Between a humanoid's two neck servos we need a carrier: it turns with the pan servo and holds the tilt servo.

Use the tilt axis as datum. The pan servo's output disc lies 24.5 mm below it, facing up, 22 mm across, with eight M2 threads on a 16 mm circle and an 8 mm boss, 1.5 mm high. The tilt servo is 36 mm high, 36 mm wide along its axis and 51 mm long, with 12 mm of that ahead of the axis. It has M2.5 threads in both flanks, 14 mm above and below the axis, 12 and 34 mm behind it. On both flanks a 22 mm disc turns on the axis.

The head's two ears are fixed to those discs and swing past with 44 mm between them, 20° up and 60° down. Either drive peaks at 3 N m. Ten a year.

The servo is held by both flanks and the pan disc lies below it, which makes a U. Bent from 3 mm sheet of 6061-T6, it would need corner radii larger than the room below the servo, so I mill it from a block, in four set-ups.

The floor is 3 mm thick and each cheek 2.96 mm. The cheeks stand 36.08 mm apart inside and 42 mm outside, which leaves 1 mm to each ear. Even a low M2.5 button head, 1.4 mm high, wouldn't pass there, so each sits in a spot face 1 mm deep and stands 0.4 mm proud.

The floor lies 3.5 mm below the servo, room for the eight M2 heads that hold the bracket to the pan disc. An 8.2 mm hole takes the disc's boss. Ahead of the axis both cheeks are cut away from 11.75 mm below it upward, so that the servo slides in from the front with its discs already on. Cheeks exactly 36 mm apart would leave the 36 mm servo no play, and it might jam between them. So the gap is milled to between 36.05 and 36.1 mm, and the screws draw the cheeks in against the servo's flanks.

CAD program (CadQuery, mm):

```python
"""Neck bracket. The tilt axis is z; x points up and y to the back."""

import cadquery as cq

CLEAR = {2: 2.4, 2.5: 2.9, 3: 3.4, 4: 4.5, 5: 5.5}
CLOSE = 2.6  # the servo's M2.5 screws fit these holes closely, and so hold it within 0.05 of its place

# the small servo
width, length, thick, nose = 36, 51, 36, 12
horn, boss, circle, screw = 22, 8, 16, 2
mounts = [(x, y) for x in (-14, 14) for y in (12, 34)]

HORN_ROOM = 1.5
BRACKET_WALL, SPOT_FACE, BRACKET_ROOM = 3, 1, 3.5  # room for the screw heads between a bracket and its servo
SERVO_PLAY = 0.08  # comes off the cheeks' inner faces, so that the servo slides in; 0.05 to 0.1 as milled

back = -width / 2 - BRACKET_ROOM
notch = (horn + HORN_ROOM) / 2
front = width / 2
inner = (thick + SERVO_PLAY) / 2
outer = thick / 2 + BRACKET_WALL

bracket = (
    cq.Workplane("XZ", origin=(0, -horn / 2 - 1, 0))
    .polyline([
        (front, -outer),
        (front, -inner),
        (back, -inner),
        (back, inner),
        (front, inner),
        (front, outer),
        (back - BRACKET_WALL, outer),
        (back - BRACKET_WALL, -outer),
    ])
    .close()
    .extrude(-(horn / 2 + 1 + length - nose))
)

# the ears swing over these screw heads
bracket = (
    bracket.copyWorkplane(cq.Workplane("XY", origin=(0, 0, outer)))
    .pushPoints(mounts)
    .cboreHole(CLOSE, 5.2, SPOT_FACE)
    .copyWorkplane(cq.Workplane("XY", origin=(0, 0, -outer)))
    .pushPoints(mounts)
    .circle(5.2 / 2)
    .cutBlind(SPOT_FACE)
)

# room for the horn, open at the cheeks' ends
bracket = bracket.cut(cq.Workplane("XY").circle(notch).extrude(30, both=True))
bracket = bracket.cut(
    cq.Workplane("XY")
    .box(notch + width, horn, 60, centered=(False, False, True))
    .translate((-notch, -horn, 0))
)

# screws and boss of the horn that carries the bracket
bracket = (
    bracket.copyWorkplane(cq.Workplane("YZ", origin=(back, 0, 0)))
    .polarArray(circle / 2, 0, 360, 8)
    .circle(CLEAR[screw] / 2)
    .cutBlind(-BRACKET_WALL)
    .copyWorkplane(cq.Workplane("YZ", origin=(back, 0, 0)))
    .circle((boss + 0.2) / 2)
    .cutBlind(-BRACKET_WALL)
)

result = bracket
```
